Behind a robot joint's motor, one part must hold two position readers, the cable tube's tail bearing and the drive board, and draw heat from the board. Depths run rearward from the motor carrier's face, angles from the arm's port, clockwise as seen from the rear.

- Carrier: 108 mm outside, pilot 93.98 mm and 1.5 mm high, six M3 threads on 101 mm, first at 30°.
- Brake: 82 mm, ending at 19.5 mm.
- Readers: 8 × 20 mm, stacked, seat at 39.5 mm depth, 28.8 mm radius, 120°; a 2.5 mm dowel and two M2 screws 14 mm apart.
- Bearing: 25 × 32 × 4 mm, from 39.5 mm.
- Board: 116 mm, at 50.5 mm on 4 mm spacers; M3 screws on 101 mm at 60°, 180° and 300°. A 4.5 mm heat pad of 16 × 38 mm at 31 mm radius, 240°.
- Leads come out sideways at 120° and 240°, and the port's leads run past to the board at 0°, 53 mm from the axis; others pass a grommet for a 20 mm hole in 1.5 mm plate.

Make 1,500 a year.

Readers and bearing must sit true to the carrier's pilot. A plate on pillars would add a joint at every pillar, so this is a single cup turned from 6061, 46.5 mm long. Its 94 mm bore fits the pilot, and the bearing's 32.02 mm pocket is bored on the same axis, so the bearing can float endwise. The pocket is 4.5 mm deep, which leaves 0.5 mm of room behind the 4 mm bearing. The bearing is fixed on the cable tube, so in a pocket only 4 mm deep it would stand on the bottom, and a tube slightly too long would load it.

The 7 mm floor has the readers' threads and dowel hole. The heat pad is squeezed from 4.5 to 4 mm against its back, and the metal leads the heat on to the carrier. At the centre the floor thins to 1.5 mm round a 20 mm hole for the grommet.

Three flats, milled 40 mm from the axis, break through the wall. They open windows for the leads at 120° and 240°, and at 0° clear the way for the port's leads, which run past inside the cup's 54 mm outer radius. They leave three legs with the board's threads at their ends. The front 6 mm stays a full ring for the six screws. Scallops blunt the legs' thin edges to a land of 1.2 mm.

The part in OpenSCAD (millimetres):

```openscad
/* Large encoder bracket. Carries the encoders' readers and the board, and leads the board's heat to the carrier. Three flats open windows for the leads, and leave three legs.
The origin lies inside the joint: the motor carrier's face is at z = -26.5, and depths from it run toward -z. */

$fn = 96;
eps = 0.01;

TIGHT = 0.02;  // the dowel's press-fit hole is so much under the dowel; the bearing's pocket is so much over the bearing
EDGE = 0.3;
PITCH = 0.5;  // M3
CLEARANCE = 3.4;  // M3
// the encoder bracket
BRACKET_PILOT = 1.5;
BRACKET_RIM = 6;
BRACKET_FLOOR = 7;
BRACKET_SCREWS = 6;
LEG_ANGLE = 60;
LEG_LAND = 1.2;  // a scallop blunts each edge of its legs
SCALLOP_DEPTH = 2;
TAIL_FLOAT = 0.5;  // room behind the tail bearing, for a cable tube slightly too long
PANEL_T = 1.5;
SPACER = 4;
BOARD_T = 1.6;
READER_ANGLE = 120;
READER_GAP = 0.3;
READER_M = 2;
READER_DOWEL = 2.5;
BOARD_SCREW = [3, 12];  // thread, length

carrier_d = 108;
tail_bearing = [25, 32, 4];  // bore, outside, width
brake_l = 18;
encoder_d = 49;
encoder_t = 4;
encoder_hub = 5;
reader = [8, 20];
reader_holes = 14;
bracket_bore = 94;
bracket_flat = 40;
scallop = 16;
board_hole = 20;

// levels of the stack
carrier_back = -28;
brake_back = carrier_back - brake_l;
bracket_face = carrier_back + BRACKET_PILOT;
bracket_pcd = (bracket_bore + carrier_d) / 2;
ring_w = encoder_t + encoder_hub;
ring_seat = brake_back - 0.5;
tail = ring_seat - ring_w;
tube_shoulder = tail - 1;
bracket_floor = tube_shoulder - ring_w - 0.5;
bracket_back = bracket_floor - BRACKET_FLOOR;
tube_end = bracket_floor - tail_bearing[2];
reader_r = encoder_d / 2 + READER_GAP + reader[0] / 2;
board_thread = round(10 * (BOARD_SCREW[1] - BOARD_T - SPACER + 1.5 * PITCH)) / 10;

function toward(a, b, size) = a + size * (b - a) / norm(b - a);

// The section of a turned piece, from its corners [diameter, z, chamfer].
module half_section(corners) {
    n = len(corners);
    p = [for (c = corners) [c[0] / 2, c[1]]];
    polygon([
        for (i = [0 : n - 1])
            each corners[i][2] > 0
                ? [toward(p[i], p[(i + n - 1) % n], corners[i][2]),
                   toward(p[i], p[(i + 1) % n], corners[i][2])]
                : [p[i]]
    ]);
}

// Places on a bolt circle.
module circle_of(pcd, count, z = 0, start = 0) {
    for (k = [0 : count - 1])
        rotate(start + k * 360 / count)
            translate([pcd / 2, 0, z])
                children();
}

module bore(d, depth) {
    translate([0, 0, -depth])
        cylinder(d = d, h = depth + eps);
}

// A tapped hole, and its tap drill three pitches deeper.
module blind_thread(m, depth) {
    bore(m, depth);
    bore(m - PITCH, depth + 3 * PITCH);
}

// A cup on the carrier's pilot; the cable tube's tail bearing floats in its floor, and behind that sits the grommet.
module bracket_section() {
    pocket = tail_bearing[1] + TIGHT;
    relief = tail_bearing[1] - 2;
    panel = bracket_back + PANEL_T;
    half_section([
        [bracket_bore, bracket_face, EDGE],
        [carrier_d, bracket_face, EDGE],
        [carrier_d, bracket_back, EDGE],
        [board_hole, bracket_back, EDGE],
        [board_hole, panel, EDGE],
        [relief, panel, 0],
        [relief, tube_end - TAIL_FLOAT, 0],
        [pocket, tube_end - TAIL_FLOAT, 0],
        [pocket, bracket_floor, EDGE],
        [bracket_bore, bracket_floor, 0]
    ]);
}

// Where a flat breaks through the bracket's bore, a scallop cuts the leg's edge back to a land.
module window() {
    r = scallop / 2;
    out = r - SCALLOP_DEPTH;
    across = sqrt(pow(bracket_bore / 2 + LEG_LAND, 2) - pow(bracket_flat, 2)) - sqrt(r * r - out * out);
    translate([bracket_flat, -carrier_d / 2])
        square(carrier_d);
    for (side = [-1, 1])
        translate([bracket_flat + out, side * across])
            circle(r);
}

difference() {
    rotate_extrude($fn = 240)
        bracket_section();

    translate([0, 0, bracket_back - eps])
        linear_extrude(bracket_face - BRACKET_RIM - bracket_back + eps)
            for (k = [0 : 2])
                rotate(k * 120)
                    window();

    circle_of(bracket_pcd, BRACKET_SCREWS, bracket_face - BRACKET_RIM, 180 / BRACKET_SCREWS)
        rotate([180, 0, 0])
            bore(CLEARANCE, BRACKET_RIM + eps);

    circle_of(bracket_pcd, 3, bracket_back, LEG_ANGLE)
        rotate([180, 0, 0])
            blind_thread(BOARD_SCREW[0], board_thread);

    rotate(READER_ANGLE)
        translate([reader_r, 0, bracket_floor]) {
            for (side = [-1, 1])
                translate([0, side * reader_holes / 2, 0])
                    bore(READER_M, BRACKET_FLOOR + eps);
            bore(READER_DOWEL - TIGHT, BRACKET_FLOOR + eps);
        }
}
```
